- Anchors a bracing strut to the side of a sensor boom on a rover's mast, one at each side.
- Boom: channel of 3 mm 5052 sheet with sides 50 mm high. The datum lies on the side's outer face, 33 mm behind its front end and 28 mm above its underside. Openings in the side begin 20 mm behind the datum.
- Strut: M8 rod end with a ball 12 mm wide. The ball's centre is 23 mm behind the datum and 32 mm out from the side.
- From there the strut runs back and outward, at 43° to the boom's side seen from above, and 39° downward.
- An M8 × 30 screw with a lock nut holds the ball.
- Strut force: about 80 N at rest, 250 N in a 3 g jolt.
- Six a year, outdoors.

The strut leaves the boom at 43°, so the ear does nearly the same: a 28 mm flat on the boom's side, then a leg bent out by 40°. The ball takes up the rest. The flat points forward from the bend, which keeps it clear of the openings and 5 mm short of the side's end.

The hole is 38 mm along the leg. There the end of the screw still clears the boom by about 11 mm, and the nut can be reached.

I use 4 mm 5052, the boom's own alloy, because it bends over a 5 mm radius and welds well. The ear is 26 mm wide. The strut props the boom, so in a jolt it pushes the ball up with 157 N, 30 mm out from the middle of the flat's thickness. That twists the ear with 4.7 N m where the bend begins and, with the bending, gives about 70 MPa. Beside a weld 5052 softens and yields at 65 to 90 MPa, so the skin may just give there; to yield right through, the ear needs about 1.5 times that force. It holds, with little to spare. One laser-cut and bent piece serves both sides.

The part in CadQuery (millimetres):

```python
"""Strut ear. The origin is the datum on the boom's side; x points to the boom's rear, and z out from the side."""

from math import cos, radians, sin, tan
import cadquery as cq

CLEAR = {3: 3.4, 4: 4.5, 5: 5.5, 6: 6.6, 8: 9, 10: 11, 12: 13}
EAR_ANGLE = 40
EAR_REACH = 38


def step(p, length, angle):
    return (p[0] + length * cos(radians(angle)), p[1] + length * sin(radians(angle)))


EAR_T = 4


def make_strut_ear():
    tip = step((0, 0), EAR_REACH + 13, EAR_ANGLE)
    inner = (-EAR_T * tan(radians(EAR_ANGLE / 2)), EAR_T)
    ear = (
        cq.Workplane("XZ")
        .polyline([(-28, 0), (0, 0), tip, step(tip, EAR_T, EAR_ANGLE + 90), inner, (-28, EAR_T)])
        .close()
        .extrude(13, both=True)
    )
    ear = ear.edges(cq.selectors.NearestToPointSelector((inner[0], 0, inner[1]))).fillet(5)
    ear = ear.edges(cq.selectors.NearestToPointSelector((0, 0, 0))).fillet(5 + EAR_T)
    eye = (
        cq.Workplane("XY")
        .transformed(rotate=(0, -EAR_ANGLE, 0))
        .moveTo(EAR_REACH, 0)
        .circle(CLEAR[8] / 2)
        .extrude(EAR_T)
    )
    return ear.cut(eye)


result = make_strut_ear()
```
